At the foot of a hydraulic rotator, this part carries a grab on four M16 screws on a 140 mm square, which come down through it, with a 50 kN load hanging and 34 kN across. Above the grab face, the drum's next ring meets it at 37.5 mm with a 172 mm hub that reaches down to 26.5 and a 104 mm nose to 22; a 40 mm union stem stands at 21.5 mm, kept from turning by an 8 mm dowel 14 mm off the axis that takes 2.7 kN. Case oil fills the room over this part inside the 172 mm bore, at 30 bar in work and 50 bar at most, which pushes the joint apart with up to 116 kN. The drum turns the grab with 1250 N m. Two 13 mm spring pins reach 15 mm into each face, 99 mm off the axis: the grab's at right and left, the next ring's at 67.5 and 247.5 degrees, anticlockwise from the right as seen from above. The next ring's four M12 threads lie on the same circle, at 22.5 degrees and every 90 from there. Two 15 mm tubes, 9 mm off the axis at front and back, reach down to 15 mm and bring oil at 350 bar, which must leave sideways at front and back through M18 x 1.5 ports with no passage under 10 mm; the whole rotator has to stay light enough for two people.

Oil ways and screws use only part of this disc, so the rest can be hollow. It is sand cast in ductile iron with two pockets in the grab face, 14 mm deep, with 3 degrees of draft and rounded corners. Between them a rib 50 mm wide runs from front to back and holds both oil ways. Above the pockets at least 7.5 mm of floor remains. Taken as a strip 59 mm wide, built in at both edges, it sees 5 x 59² / (2 x 7.5²) = 155 MPa under case oil at 50 bar, and even the softest ductile iron yields only at about 220.

The ports lie 19 mm above the grab face. From each, a 10.5 mm drilling slopes down toward the middle and meets a 10 mm riser under its tube. This way one straight cut from the side joins port and tube, with no cross plug to leak.

The dowel sits 12 mm deep, which spreads its 2.7 kN over enough iron. The 172 mm bore for the hub is turned in the same piece as the stem's floor. Four M12 screws from below, with sunk heads, hold the joint.

CAD program (build123d, mm):

```python
"""Base."""

import math
from collections import namedtuple
from build123d import *

FRONT = 270  # angles run anticlockwise from +x
EDGE, BREAK = 1.0, 0.5  # chamfers on outer edges, and on holes and pilots
LEAD_R, LEAD_L = 0.5, 1.4  # 20 degree lead-in for seals
DRUM_D = 230
BASE_H = 37.5
GRAB_SQUARE = 140
GRAB_HOLE_D = 17.5
BOLT_R = GRAB_SQUARE / math.sqrt(2)
GRAB_ANGLES = (45, 135, 225, 315)
BASE_SCREW_ANGLES = (22.5, 112.5, 202.5, 292.5)
RING_PIN_ANGLES, GRAB_PIN_ANGLES = (67.5, 247.5), (0, 180)
SCREW_HOLE_D = 13.5
SCREW_SINK_D = 19
SCREW_SINK = 13.5
PIN_D = 13
PIN_DEPTH = 15
RING_PIN_ROOM = 16
PORT_D, PORT_PITCH, PORT_THREAD, PORT_DRILL, SPOT_D = 18, 1.5, 14.5, 17, 30
PORT_CORE_D = PORT_D - PORT_PITCH
PASSAGE_D = 10
OUTLET_Z, OUTLET_R = 19, 113.8
OUTLET_ANGLES = (FRONT, FRONT - 180)  # grab close; grab open
MARK_D, MARK_R, MARK_TURN = 22, 114.2, -15
HUB_FLOOR_Z, WELL_D, STEM_Z = 25.5, 106, 21.5
OUTLET_WAY_D, OUTLET_WAY_Z, RISER_Z = 10.5, 16.4, 9.5
POCKET_R, RIB_HALF, POCKET_DEPTH, POCKET_CORNER, POCKET_FILLET, POCKET_DRAFT = 84, 25, 14, 10, 4, 3
SPIGOT_D = 172
STEM_WAY_R = 9
DOWEL_AT = (14, 0)
DOWEL_D = 8
DOWEL_IN_BASE = 12
TUBE_D = 15
TUBE_IN_BASE = 6.5
Drilling = namedtuple("Drilling", "start end d")


def around(r, angle, z=0.0, side=0.0):
    """A point r out at that angle, moved anticlockwise by side."""
    return Vector(r, side, z).rotate(Axis.Z, angle)


def facing(r, angle, z, side=0.0):
    """A place on the circumference whose z looks outward."""
    return Location(Plane(around(r, angle, z, side), x_dir=around(0, angle, side=1), z_dir=around(1, angle)))


def circle_of(r, angles, z, down=False):
    """Places on a bolt circle, on a face that looks up or down."""
    return [Location(around(r, angle, z), (180 * down, 0, 0)) for angle in angles]


def half_section(*outline):
    """Half the section of a turned piece, from (radius, height) corners; a third number rounds that corner."""
    with BuildSketch(Plane.XZ) as sketch:
        with BuildLine():
            Polyline(*[corner[:2] for corner in outline], close=True)
        make_face()
        for r, z, radius in (corner for corner in outline if len(corner) == 3):
            fillet(sketch.vertices().sort_by_distance((r, z))[0], radius)
    return sketch.sketch


def point_of(d):
    """Length of a 118 degree drill point."""
    return d / 2 / math.tan(math.radians(59))


class Bore(BasePartObject):
    """A stepped hole into the face at each location: (diameter, depth) steps, a chamfer at its mouth, and a drill point or flat floor."""

    def __init__(self, *steps, sink=BREAK, point=True, above=0.0, slope=45):
        r = steps[0][0] / 2
        outline = [(0, above), (r + sink, above)] + [(r + sink, 0)] * bool(sink and above) + [(r, -sink / math.tan(math.radians(slope)))] * bool(sink)
        for (d, depth), (next_d, _) in zip(steps, (*steps[1:], (0, 0))):
            outline += [(d / 2, -depth), (next_d / 2, -depth - point_of(d) * (point and not next_d))]
        with BuildPart() as cutter:
            revolve(half_section(*outline), Axis.Z)
        super().__init__(cutter.part, mode=Mode.SUBTRACT)


def mouth_of(way):
    """The start of a drilling, with z looking out of it."""
    return Location(Plane(way.start, z_dir=way.start - way.end))


def drill_ways(ways):
    """Oil ways, each from its start to its end."""
    for way in ways:
        with Locations(mouth_of(way)):
            Bore((way.d, (way.end - way.start).length), sink=0)


def base_ways():
    """From each outlet to its transfer tube."""
    return [Drilling(around(OUTLET_R - PORT_THREAD, angle, OUTLET_WAY_Z), around(STEM_WAY_R, angle, RISER_Z), OUTLET_WAY_D) for angle in OUTLET_ANGLES]


def base_pocket():
    """One of the two cast pockets under the base."""
    with BuildPart() as pocket:
        with BuildSketch() as outline:
            Circle(POCKET_R)
            split(bisect_by=Plane.YZ.offset(RIB_HALF))
            fillet(outline.vertices(), POCKET_CORNER)
        extrude(amount=POCKET_DEPTH, taper=POCKET_DRAFT)
        fillet(pocket.edges().group_by(Axis.Z)[-1], POCKET_FILLET)
    return pocket.part


outer, hub, well = DRUM_D / 2, SPIGOT_D / 2, WELL_D / 2
pocket = base_pocket()
with BuildPart() as base:
    revolve(half_section(
        (0, 0), (outer - EDGE, 0), (outer, EDGE), (outer, BASE_H - EDGE), (outer - EDGE, BASE_H),
        (hub + LEAD_R, BASE_H), (hub, BASE_H - LEAD_L), (hub, HUB_FLOOR_Z),
        (well + BREAK, HUB_FLOOR_Z), (well, HUB_FLOOR_Z - BREAK), (well, STEM_Z), (0, STEM_Z)), Axis.Z)
    with PolarLocations(0, 2):
        add(pocket, mode=Mode.SUBTRACT)
    with Locations(*circle_of(BOLT_R, GRAB_ANGLES, 0, down=True)):
        Bore((GRAB_HOLE_D, BASE_H), point=False)
    with Locations(*circle_of(BOLT_R, BASE_SCREW_ANGLES, 0, down=True)):
        Bore((SCREW_SINK_D, SCREW_SINK), (SCREW_HOLE_D, BASE_H), point=False)
    with Locations(*circle_of(BOLT_R, GRAB_PIN_ANGLES, 0, down=True)):
        Bore((PIN_D, PIN_DEPTH))
    with Locations(*circle_of(BOLT_R, RING_PIN_ANGLES, BASE_H)):
        Bore((PIN_D, RING_PIN_ROOM))
    with Locations((*DOWEL_AT, STEM_Z)):
        Bore((DOWEL_D, DOWEL_IN_BASE), (DOWEL_D - 0.2, DOWEL_IN_BASE + EDGE), sink=0.2)

    # Grab outlets, each with a spot for its stamp
    with Locations(*[facing(OUTLET_R, angle, OUTLET_Z) for angle in OUTLET_ANGLES]):
        Cylinder(SPOT_D / 2, 2 * EDGE, align=(Align.CENTER, Align.CENTER, Align.MIN), mode=Mode.SUBTRACT)
        Bore((PORT_D, PORT_THREAD), (PORT_CORE_D, PORT_DRILL), sink=0.2, point=False)
    with Locations(*[facing(MARK_R, angle + MARK_TURN, OUTLET_Z) for angle in OUTLET_ANGLES]):
        Cylinder(MARK_D / 2, 2 * EDGE, align=(Align.CENTER, Align.CENTER, Align.MIN), mode=Mode.SUBTRACT)
    with Locations(*circle_of(STEM_WAY_R, OUTLET_ANGLES, STEM_Z)):
        Bore((TUBE_D, TUBE_IN_BASE), (PASSAGE_D, STEM_Z - RISER_Z - EDGE), slope=30)
    drill_ways(base_ways())

result = base.part
```
